We need the gear case of a robot vacuum's wheel arm: it carries motor, gears and wheel, and swings about the motor's axis. One piece must fit left and right, 100,000 a year.

Datum: motor axis and mounting face; plus is into the gears. Millimetres.
- Motor: 24.4 across, 30.8 long, boss 6, two M2 holes 17 apart.
- Gear axes in line at 15, 33 and 55; tip radii 12.4, 14.8, 17.8. The first two turn on 2 mm pins; their undersides, at +2.4 and +5.9, have recesses 4.6 across and 1.2 deep for the pins' bosses. Gears fill +2.2 to +14.4; a lid closes at +14.6.
- Output at 55: ball bearing 8 × 16 × 5, from −1.4 to −6.4. The wheel, 66 across and hollow round the bearing, starts at −1.5.
- Pivot: split plain bearing, bore 28.2, from −21.2 to −23.4. A second one, bore 6.2, from +18.8 to +21, takes a 6 mm trunnion on the lid.
- Wheel up: a fixed pad meets the case 20.5 above the wheel's axis.

Load: 13.7 N at the wheel, 0.55 N m peak. Dust and hair are about.

Gear centres, bearing and pivot must stay true to each other, so one moulding holds them all; the lid adds the pivot's second trunnion and steadies the far ends of the pins. Glass-filled nylon is stiff enough for that with 1.6 mm walls, and 1.3 mm at the journal, and it slides well enough in a plain pivot that only swings.

The tub follows the gears: 15 mm radius at the motor, 20.5 mm at the wheel, where its rim meets the fixed pad. It is symmetrical about the line of axes, so turning it over makes the other side.

A sleeve runs back round the motor and ends in a 28 mm journal, with 0.2 to 0.3 mm of play in its bearing, as the journal is drafted. The motor thus runs through its own pivot, and only its last 7 mm stand out behind.

The output bearing sits in a tube 20 mm across that reaches into the hollow wheel, which shortens the overhang. Six crush ribs take up the bearing's scatter, and a shoulder touches only its outer ring.

Each pin stands in a boss, and three more bosses take the lid's screws. Walls draft by 1°.

The part in CadQuery (millimetres):

```python
"""Arm case."""

import math
import cadquery as cq

THIN = 1.6
DRAFT = 0.5
CASE_DRAFT = 1
THIN_COVE = THIN / 2
PLAY, LEAD_IN = 0.2, 0.3  # between moulded pieces that move; chamfer of a hole
SMALL_PILOT = 1.75
SMALL_BOSS_D = 4.6
PIN_SEAT = 1.98
PIN_FOOT = 0.9
PIN_BOSS_D, PIN_BOSS_SUNK = 4.2, 1.2  # depth of the recess in a gear for its pin's boss, which ends PLAY short of the bottom
ARM_MESHES, ARM_LAYERS, ARM_DEEP = [(0.5, 12, 48), (0.6, 12, 48), (0.8, 12, 43)], [(2.4, 5.4), (5.9, 9.2), (9.9, 14)], 14.6
TUBE_D = 20
TUBE_END = -7.4
TUBE_SHOULDER = -6.4
MOTOR_370 = (24.4, 30.8, 2, 7, 6, 1.2, 17, 2)
ARM_NOSE_R = 15
ARM_END_R = 20.5
ARM_SCREWS = [(-11.8, 0), (40, 16.4), (40, -16.4)]
SLEEVE_L = 21
JOURNAL_R = 14
JOURNAL_L = 2.8
BEARING_D = 16
BEARING_W = 5


def polar(r, angle, about=(0, 0)):
    return about[0] + r * math.cos(math.radians(angle)), about[1] + r * math.sin(math.radians(angle))


def centres(meshes):
    """The axes of a straight gear train, from the motor's."""
    return [sum(m * (a + b) / 2 for m, a, b in meshes[:k]) for k in range(len(meshes) + 1)]


def lean(height, angle=DRAFT):
    """How far the draft moves a wall over this height."""
    return height * math.tan(math.radians(angle))


ARM_AXES = centres(ARM_MESHES)


def discs(d, start, end, places=((0, 0),), angle=DRAFT):
    """Discs at start, extruded to end with draft, so that they narrow on the way."""
    return cq.Workplane("XY", origin=(0, 0, start)).pushPoints(list(places)).circle(d / 2).extrude(end - start, taper=angle)


def arm_body(inset, end):
    """The arm's outline at the rim of the case, extruded down to end with draft."""
    nose, tail, about = ARM_NOSE_R - inset, ARM_END_R - inset, (ARM_AXES[-1], 0)
    way = math.degrees(math.acos((nose - tail) / ARM_AXES[-1]))
    return (
        cq.Workplane("XY", origin=(0, 0, ARM_DEEP))
        .moveTo(*polar(nose, way))
        .threePointArc((-nose, 0), polar(nose, -way))
        .lineTo(*polar(tail, -way, about))
        .threePointArc((about[0] + tail, 0), polar(tail, way, about))
        .close()
        .extrude(end - ARM_DEEP, taper=CASE_DRAFT)
    )


def bearing_seat(x, mouth, bottom):
    """A seat for a ball bearing; six crush ribs take up its scatter."""
    foot = 0.8 + lean(mouth - bottom)
    rib = (
        cq.Workplane("YZ", origin=(BEARING_D / 2 - 1, 0, 0))
        .polyline([(-0.8, mouth), (0.8, mouth), (foot, bottom), (-foot, bottom)])
        .close()
        .extrude(BEARING_D / 2 + 1)
    )
    seat = discs(BEARING_D + 0.5, mouth, bottom)
    for k in range(6):
        seat = seat.cut(rib.rotate((0, 0, 0), (0, 0, 1), 60 * k))
    seat = seat.rotate((0, 0, 0), (0, 0, 1), 30)
    return seat.union(discs(BEARING_D - 0.03, mouth, bottom)).translate((x, 0, 0))


# A tub with the motor on the outside of its floor, and a seat for each pin
*_, boss, _, pitch, thread = MOTOR_370
room = arm_body(THIN, THIN).faces("<Z").edges().fillet(THIN_COVE)
case = (
    arm_body(0, 0)
    .cut(room)
    .cut(discs(boss + 0.1, 0, THIN, angle=0))
    .cut(discs(thread + 0.2, 0, THIN, [(0, pitch / 2), (0, -pitch / 2)], angle=0))
)
pins = [(x, low + PIN_BOSS_SUNK) for x, (low, _) in zip(ARM_AXES[1:3], ARM_LAYERS)]
for x, low in pins:
    case = case.union(discs(PIN_BOSS_D, THIN, low - PLAY, [(x, 0)]))
    case = case.edges(
        cq.selectors.BoxSelector((x - 2.5, -2.5, THIN - 0.1), (x + 2.5, 2.5, THIN + 0.1), boundingbox=True)
    ).fillet(THIN_COVE)
    case = case.cut(discs(PIN_SEAT, PIN_FOOT, low, [(x, 0)], angle=0))
    case = case.cut(discs(PIN_SEAT + 2 * LEAD_IN, low - PLAY, low - PLAY - 1.5 * LEAD_IN, [(x, 0)], angle=45))

# The tube on the case's floor that holds the output shaft's bearing; its shoulder touches the outer ring only
x = ARM_AXES[-1]
at = [(x, 0)]
case = case.union(discs(TUBE_D, 0, TUBE_END, at, angle=CASE_DRAFT))
case = case.edges(
    cq.selectors.BoxSelector((x - 11, -11, -0.1), (x + 11, 11, 0.1), boundingbox=True)
).fillet(THIN_COVE)
case = (
    case.cut(discs(BEARING_D + 0.7, THIN, TUBE_SHOULDER + BEARING_W, at))
    .cut(bearing_seat(x, TUBE_SHOULDER + BEARING_W, TUBE_SHOULDER))
    .cut(discs(BEARING_D - 2.2, TUBE_END, 0, at, angle=0))
)

# Screw bosses with their pilot holes
case = case.union(discs(SMALL_BOSS_D, THIN, ARM_DEEP, ARM_SCREWS))
case = case.cut(discs(SMALL_PILOT, ARM_DEEP, THIN, ARM_SCREWS))

# round the motor
r = ARM_NOSE_R - 0.3
t = THIN_COVE * math.tan(math.radians((90 - CASE_DRAFT) / 2))
sleeve = (
    cq.Workplane("XZ")
    .moveTo(0, -SLEEVE_L)
    .lineTo(r - lean(SLEEVE_L, CASE_DRAFT), -SLEEVE_L)
    .lineTo(*polar(-t, 90 - CASE_DRAFT, (r, 0)))
    .tangentArcPoint((r + t, 0), relative=False)
    .lineTo(r + 2, 0)
    .lineTo(r + 2, 1)
    .lineTo(r - 2, 1)
    .lineTo(r - 2, 0)
    .lineTo(0, 0)
    .close()
    .revolve(360, (0, 0, 0), (0, 1, 0))
    .rotate((0, 0, 0), (0, 0, 1), 180)
)
case = case.union(sleeve.intersect(arm_body(0, -SLEEVE_L)))
case = case.union(discs(2 * JOURNAL_R, -SLEEVE_L, -SLEEVE_L - JOURNAL_L, angle=CASE_DRAFT))
motor_room = discs(MOTOR_370[0] + 1, -SLEEVE_L - JOURNAL_L, 0, angle=CASE_DRAFT).faces(">Z").edges().fillet(THIN_COVE)
case = case.cut(motor_room)

result = case
```
